Needed: the part that keeps a thin ball bearing in the underside of a robot hand's nylon forearm. Take the bearing's lower face as z = 0, z up, with the axis at x = y = 0.
- Outer ring: 34.925 mm outside, held by the forearm. The inner ring, 28.8 mm outside, turns against it.
- The ring stands 0.05 mm below the forearm's mounting face and must be held without play.
- The forearm has four M2.5 threads at x = ±17, y = ±14.5.
- A turning base disc lies below: a 28.4 mm neck up to the bearing, and a 35 mm rim whose top is at z = -2.9.
- The robot arm's flat face is at z = -4.5.
- Room inside the forearm's shell: 55 × 45 mm, with rounded corners.
- Loads: 2.5 Nm of tilt and 30 N of pull; up to 450 N once, when the bearing is pressed in through this part.
- 60 a year.

A flat plate does all of this, so it is laser-cut from 2.5 mm 5052 sheet, with no tooling. That thickness leaves 0.4 mm above the turning rim.

The hole is 32 mm. It overlaps the outer ring by about 1.5 mm all round, clears the inner ring and leaves 1.8 mm round the neck. The overlap is 154 mm², so 450 N of pressing force puts only 3 MPa on it. Since the ring stands 0.05 mm proud, tightening the screws nips it.

The outline is 52 × 41 mm with 12 mm corners, enough to carry the four holes and still fit the shell. The arm's face is only 2 mm below the plate, and an M2.5 cap head is 2.5 mm high, so the 2.9 mm holes are countersunk to 5.6 mm. The heads then pass the disc's rim by 2 mm. Tilt comes to about 2.5 Nm / 33 mm = 75 N at one edge, which the screws share.

CAD program (CadQuery, mm):

```python
"""Bearing retainer. Here z = 0 is the plate's lower, countersunk face, 2.5 mm below the bearing's lower face; z is up."""

import cadquery as cq

BB_LIP = 32
RETAINER_W, RETAINER_H, RETAINER_T, RETAINER_R, RETAINER_SCREW = 52, 41, 2.5, 12, (17, 14.5)
M25_CLEAR = 2.9
M25_SINK = 5.6


retainer = (
    cq.Workplane("XY")
    .rect(RETAINER_W, RETAINER_H)
    .extrude(RETAINER_T)
    .edges("|Z")
    .fillet(RETAINER_R)
    .faces("<Z")
    .workplane()
    .hole(BB_LIP)
    .faces("<Z")
    .workplane()
    .rarray(2 * RETAINER_SCREW[0], 2 * RETAINER_SCREW[1], 2, 2)
    .cskHole(M25_CLEAR, M25_SINK, 90)
)

result = retainer
```
